We need the foot plate of a robot's pedestal, 400 a year. It ties the pedestal's steel walls together at the bottom and passes their load to the foundry floor.

Datum is the plate's centre. The walls leave a room of 578 mm in x and 588 mm in y, and two of its corners have an inside bend radius of 8 mm. The plate lies flush with the walls' lower edges. M20 floor anchors stand at x = ±250, y = ±255 mm.

The robot tips the pedestal with up to 5 kNm at the floor, in any direction. The floor is wet with release agent. Keep the plate light enough for two people to place.

The plate joins steel walls and has to be welded in, so it is S235, laser-cut and flat. It fills the 578 × 588 mm room. Its 12 mm corner radius clears the 8 mm bends.

Tipping is worst over a corner: the anchors stand 714 mm apart there, and one bears 5,000 / 0.714 = 7 kN. It stands 39 mm from the wall, so an 80 mm strip of 12 mm plate sees 7,000 × 39 / 1,920 mm³ = 142 MPa, below the 235 MPa yield.

Only the rim works. A 420 × 430 mm window takes out about 17 kg and leaves a band 79 mm wide. Its 40 mm corners avoid sharp notches. The 22 mm anchor holes give M20 bolts 2 mm of play for drilling errors in the floor, and keep 28 mm of steel to the outer edge.

The model, in CadQuery:

```python
"""Pedestal sole. The origin is the centre of its underside, and z points up."""

import cadquery as cq


def corners(u, v, about=(0, 0)):
    return [(about[0] + a * u, about[1] + b * v) for a, b in ((1, 1), (-1, 1), (-1, -1), (1, -1))]


WALL_SPAN = (-328, 262)
WALL_HALF = 300
WALL_THICKNESS = 6
SOLE_THICKNESS, SOLE_WINDOW, ANCHOR_SPOTS = 12, (420, 430), corners(250, 255)

window = cq.Workplane("XY").rect(*SOLE_WINDOW).extrude(SOLE_THICKNESS).edges("|Z").fillet(40)

result = (
    cq.Workplane("XY")
    .rect(WALL_SPAN[1] - WALL_SPAN[0] - 2 * WALL_THICKNESS, 2 * (WALL_HALF - WALL_THICKNESS))
    .extrude(SOLE_THICKNESS)
    .edges("|Z")
    .fillet(12)
    .cut(window)
    .cut(cq.Workplane("XY").pushPoints(ANCHOR_SPOTS).circle(11).extrude(SOLE_THICKNESS))
)
```
